This plug closes the end of a coolant manifold, two to a unit, so 10,000 a year. Owners take it out to bleed, drain and brush the passage, and they may have no proper tools with them.

The port is G1/4 in the flat end of a 20 mm square aluminium bar: countersunk 13.4 mm, tapped 10 mm deep and bored 12.5 mm, all from the end face. A 13.5 x 1.2 mm O-ring seals between plug and face. The bar lies on a cover plate, 10 mm from the port's axis, and there is 15 mm of room beyond the end face until the machine is pulled out for service.

Inside is water with inhibited glycol at 70 °C and 2 bar, tested at 3 bar. Tightening is 3 N m at most, a pull of about 1.1 kN.

A coin is the tool most owners have, so the head gets a slot 2 mm wide and 1.8 mm deep, open through the rim at both ends. A fine diamond knurl lets fingers do the rest of the turning. The head is 17 mm across, clear of the cover plate, and 3.8 mm high, which leaves 1.1 mm of metal between the slot and the O-ring's groove.

That groove is 0.9 mm deep, so the ring is squeezed 25% when the rim meets the end face. The rim ends at 16.5 mm, level with the knurl's roots. Its 20 mm² bear about 56 MPa at full torque, which the aluminium takes, though not with much abuse.

The stub is 7 mm long: a 2 mm relief, then thread, with about three full turns engaged. Test pressure lifts the plug with only 58 N.

I turn it from round brass C360 bar, mill the slot and plate it in black nickel.

CAD program (CadQuery, mm):

```python
"""End plug."""

import cadquery as cq
from math import cos, radians

THREAD_D = 13.157
STUB_L = 7  # undercut and three turns of thread
STUB_CHAMFER = 0.9
UNDERCUT_D = 11.2  # thread relief
UNDERCUT_W = 2
GROOVE_D = 15.7  # a little under the ring, which it holds and centres
GROOVE_INNER_D = 12.4
GROOVE_DEPTH = 0.9
HEAD_D = 17
HEAD_H = 3.8
HEAD_CHAMFER = 0.5
SLOT_W = 2
SLOT_DEPTH = 1.8
KNURL_TEETH = 52
KNURL_ANGLE = 30
KNURL_DEPTH = 0.25
HEAD_SEAT_D = HEAD_D - 2 * KNURL_DEPTH


def stub_outline(seat_d):
    """Half section of a G1/4 stub and the ring's groove, from the tip to the rim that seats at z = 0."""
    return [
        (THREAD_D / 2 - STUB_CHAMFER, -STUB_L),
        (THREAD_D / 2, STUB_CHAMFER - STUB_L),
        (THREAD_D / 2, -UNDERCUT_W),
        (UNDERCUT_D / 2, -UNDERCUT_W),
        (UNDERCUT_D / 2, 0),
        (GROOVE_INNER_D / 2, 0),
        (GROOVE_INNER_D / 2, GROOVE_DEPTH),
        (GROOVE_D / 2, GROOVE_DEPTH),
        (GROOVE_D / 2, 0),
        (seat_d / 2, 0),
    ]


plug = (
    cq.Workplane("XZ")
    .polyline(
        [
            (0, -STUB_L),
            *stub_outline(HEAD_SEAT_D),
            (HEAD_D / 2, KNURL_DEPTH),
            (HEAD_D / 2, HEAD_H - HEAD_CHAMFER),
            (HEAD_D / 2 - HEAD_CHAMFER, HEAD_H),
            (0, HEAD_H),
        ]
    )
    .close()
    .revolve(360, (0, 0, 0), (0, 1, 0))
)

# Diamond knurl: two crossing rows of 90 degree grooves
groove = KNURL_DEPTH / cos(radians(45))
for hand in (1, -1):
    cutter = (
        cq.Workplane("XY")
        .box(groove, groove, 2 * HEAD_H)
        .rotate((0, 0, 0), (0, 0, 1), 45)
        .rotate((0, 0, 0), (1, 0, 0), hand * KNURL_ANGLE)
        .val()
    )
    row = (
        cq.Workplane("XY", origin=(0, 0, HEAD_H / 2))
        .polarArray(HEAD_D / 2, 0, 360, KNURL_TEETH)
        .eachpoint(lambda loc: cutter.moved(loc), useLocalCoordinates=True)
    )
    plug = plug.cut(row)

slot = (
    cq.Workplane("XY", origin=(0, 0, HEAD_H))
    .rect(2 * HEAD_D, SLOT_W)
    .extrude(-SLOT_DEPTH)
)

result = plug.cut(slot)
```
